- Leads liquid refrigerant from a condenser's outlet into a filter-drier that hangs from this tube.
- Datum: centre of the condenser outlet's end face, which faces left; x right, y to the rear, z up.
- Outlet bore 6.44; the tube enters 8 mm.
- Drier: upright, 19 diameter, 90 long, 38 g. Its inlet is on top at x -24, y -34, z 55.5, bore 6.44, entered by 8 mm. Liquid must leave at its lower end.
- The condenser's own return bends stand above the outlet and reach x -14.
- Rear wall 24 behind the datum.
- Tested at 25 bar; both joints must stay gas-tight for good.
- Quantity: 300 a year.

The drier has to be fed from above, but the outlet lies 55 mm below its inlet. The tube therefore climbs past the drier's top and comes down into it.

From the outlet it runs left, turns up at x -24, which leaves about 7 mm to the condenser's return bends, and rises 87.5 mm. There it turns over and enters the drier.

The rising and falling legs are 34 mm apart, so I set every bend to a radius of 17 mm. The two upper bends then join into one half circle with no short straight between them, and one former makes the whole tube. The straight before the drier is 23 mm, enough for the 8 mm socket.

The tube is copper, 6.35 × 0.75 mm, which slips into both sockets with 0.09 mm for the braze. It carries the 38 g drier easily until the drier's lower end is brazed.

The model, in build123d:

```python
"""Liquid tube.

x right, y to the rear, z up.
The condenser outlet's end face is centred on (10, 554, 134.5).
"""

from build123d import *

LINE_D = 6.35
TUBE_WALL = 0.75
LINE_R = 12.5
SOCKET = 8
CAPILLARY_D = 2
DRIER_X = -14
DRIER_Z = 190
LIQUID_Z = 222
PASSES = 6
CORE_X, CORE_Y, CORE_Z = 22, 554, 197
PASS_Z = [CORE_Z + (i - (PASSES - 1) / 2) * 2 * LINE_R for i in range(PASSES)]
MOUTH_X = CORE_X - 12
STAND_Y = 521
DRIER_Y = STAND_Y - CAPILLARY_D / 2
LIQUID = [(MOUTH_X + SOCKET, CORE_Y, PASS_Z[0]), *[(DRIER_X, y, z) for y, z in ((CORE_Y, PASS_Z[0]), (CORE_Y, LIQUID_Z), (DRIER_Y, LIQUID_Z), (DRIER_Y, DRIER_Z - SOCKET))]]
LIQUID_R = (CORE_Y - DRIER_Y) / 2


def centre_line(points, radius=LINE_R):
    with BuildLine() as line:
        FilletPolyline(points, radius=radius)
    return line.wire()


path = centre_line(LIQUID, LIQUID_R)
d = LINE_D
wall = TUBE_WALL

with BuildPart() as part:
    with BuildSketch(Plane(path @ 0, z_dir=path % 0)):
        Circle(d / 2)
        if wall:
            Circle(d / 2 - wall, mode=Mode.SUBTRACT)
    sweep(path=path)

result = part.part
```
